A shaker's heated platform sits 18 mm above an aluminium carrier. The tray between them closes in the heater and keeps its warmth from the drive.

- Datum: centre of the platform's underside, z up. The carrier's top is at z = -18.
- It encloses a heater with insulation, 224 x 148 x 11.5 mm, and a plug pair near (-4, 64). Heater and insulation have 14 mm holes round the platform's four screws; the insulation is open between x = -38 and 38 behind y = -14, for the plugs and the lead.
- Four M4 screws clamp the platform to the carrier at (+-71, +-52); the tray must pass on that force.
- It is fixed to the carrier beforehand, at M4 threads at (+-71, -14).
- It circles at 1 mm radius in a deck opening of 243 x 167 mm.
- A four-wire lead leaves downward and needs a clip near (55, 67). The space between x = -62 and 62 behind y = 40 is free down to z = -30.
- The heater reaches 80 C, and 90 C in a fault. Flame rating V0.
- 2,000 a year.

It has to insulate, stand 90 C under screw load and not burn. Glass-filled PBT, V0, does that, and one moulding can include the walls, posts and clip seat.

The tub is 236 x 160 x 14 mm with 2.5 mm walls. That leaves about 2.5 mm to the opening where the orbit brings them closest, and an inside depth of 11.5 mm for the heater and its insulation. Four posts, 10 mm across, run from the platform to the carrier, so the screws squeeze posts and not the floor.

At the two tray screws the floor dips into cups, 9.5 mm wide inside. A pan head 3.1 mm high then lies below the insulation. A 24 x 14 mm hole in the floor lets the lead out. Beside it a boss reaches down to z = -22 with a pilot hole for the clip's screw. Everything has draft along one direction, so a two-part mould is enough.

The model, in build123d:

```python
"""Tray."""

from functools import cache
from math import radians, tan
from build123d import *

NEST_X, NEST_Y = 71, 52
NESTS = [(x, y) for y in (-NEST_Y, NEST_Y) for x in (-NEST_X, NEST_X)]
M4_CLEAR = 4.5
TRAY, TRAY_WALL, TRAY_POST, TRAY_SCREWS = (236, 160, 14), 2.5, 18, [(-NEST_X, -14), (NEST_X, -14)]
TRAY_EXIT, TRAY_CLIP = (24, 64), Location((48, 74, -22), (0, 0, -45))  # for the heater's lead
UP = (Align.CENTER, Align.CENTER, Align.MIN)


def slope(angle):
    return tan(radians(angle))


def block(w, d, r, z0, z1, angle=0.6):
    """A rounded block, w x d at z0, that narrows toward z1 by its draft."""
    with BuildPart() as part:
        with BuildSketch():
            RectangleRounded(w, d, r) if r else Rectangle(w, d)
        extrude(amount=abs(z1 - z0), taper=angle)
    return Location((0, 0, z0), (0, 180 * (z1 < z0), 0)) * part.part


def boss(d, z0, z1, angle=0.6):
    """A round boss, d across at z0, that widens toward z1 by its draft; a negative angle gives a core pin."""
    with BuildPart() as part:
        Cone(d / 2, d / 2 + abs(z1 - z0) * slope(angle), abs(z1 - z0), align=UP)
    return Location((0, 0, z0), (0, 180 * (z1 < z0), 0)) * part.part


def tray_room():
    with BuildPart() as room:
        add(block(TRAY[0] - 2 * TRAY_WALL, TRAY[1] - 2 * TRAY_WALL, 9 - TRAY_WALL, 0, TRAY_WALL - TRAY[2], 1))
        with Locations(*TRAY_SCREWS):  # cups for the screws' heads
            add(boss(9.5, TRAY_WALL - TRAY_POST, 0))
    return room.part


@cache
def make_tray():
    """Lies under the platform, whose underside is z = 0; it is screwed to the carrier, on which its posts stand."""
    floor, clip = -TRAY[2], (TRAY_CLIP * Pos(10, 0)).position
    with BuildPart() as tray:
        add(block(*TRAY[:2], 9, 0, floor, 1))
        fillet(tray.edges().group_by(Axis.Z)[0], 3)
        with Locations(*TRAY_SCREWS):
            add(boss(9.5 + 2 * TRAY_WALL, -TRAY_POST, floor))
        add(tray_room(), mode=Mode.SUBTRACT)
        with Locations(*NESTS):
            add(boss(10, 0, floor))
            add(boss(10, -TRAY_POST, floor))
        with Locations(*NESTS, *TRAY_SCREWS):
            add(boss(M4_CLEAR, 0, -TRAY_POST), mode=Mode.SUBTRACT)
        with Locations((clip.X, clip.Y)):
            add(boss(8, clip.Z, floor))
            add(boss(3.3, clip.Z, floor + TRAY_WALL, -0.6), mode=Mode.SUBTRACT)
        with Locations(TRAY_EXIT):
            add(block(24, 14, 4, floor + TRAY_WALL, floor, 2), mode=Mode.SUBTRACT)
    return tray.part


result = make_tray()
```
